A folding drone arm must click into place open and folded, stay there in flight and give way in a crash. This part acts on the arm's round hub. Distances are from the hub's axis, and heights from the ledge that hub and part stand on.

- Hub: 10 mm across, 7 high, with two upright V notches 0.7 deep. Their flanks run 1.2 mm sideways for each 1 mm of depth.
- At each end stop the notch's middle is still 4.5° short of the part, which must keep pressing the arm onto the stop.
- Two posts carry the part's ends in slots 1.0 mm wide and 3 mm high. The slots' rear faces lie 6.0 mm from the axis. The posts stand 15.6 mm apart, and the slots end 17.7 mm apart.
- A rib above leaves 7.2 mm of height.
- The rotor twists the arm with up to 10 mN·m.
- Folded by hand, thousands of times.
- 800,000 a year.

A leaf spring resting on both posts needs no fastening, and assembly is a drop from above. Acetal springs well and slides on the hub without grease. I mould it flat, with the nose up.

The leaf is 17.6 x 6.6 x 0.8 mm. On the 15.6 mm span it has 48 × 2,700 × 0.28 / 15.6³ = 9.6 N/mm. The nose is 1.0 mm high, so its free tip lies 4.2 mm from the axis. At a stop, the notch's flank pushes it back by about 0.5 mm, which gives 4.8 N. When new, that holds the arm with about 20 mN·m before friction and about 28 with it, against the rotor's 10.

Not all of that lasts. The leaf stays bent at both stops, and acetal held bent loses about half its force over months. The hold then sinks to about 14 mN·m with friction, still above the rotor's 10. A nose of 0.8 mm would be pushed back by only about 0.3 mm. It would hold with about 17 mN·m when new, but with about 8.5 after the loss, 1.5 short of the rotor's 10.

On the hub's full diameter, the leaf bends 0.8 mm. The strain is 6 × 0.8 × 0.8 / 15.6² = 1.6 %, which acetal takes repeatedly. The nose tapers from 2.1 mm to 0.2 mm, and its tip is 2 mm shorter than the leaf is high, so it leads in past the hub.

The model, in CadQuery:

```python
"""Detent. A leaf that lies on two posts and presses its nose into the hub's notches. Built flat, nose up."""

import cadquery as cq


class DETENT:
    long = 17.6
    high = 6.6
    t = 0.8
    nose = 1.0


leaf = (
    cq.Workplane("XY")
    .box(DETENT.long, DETENT.high, DETENT.t, centered=(True, True, False))
    .edges("|Z")
    .fillet(0.4)
)

nose = (
    cq.Workplane("XY", origin=(0, 0, DETENT.t))
    .rect(2.1, DETENT.high)
    .workplane(offset=DETENT.nose)
    .rect(0.2, DETENT.high - 2)  # its ends lead in
    .loft(ruled=True)
)

result = leaf.union(nose)
```
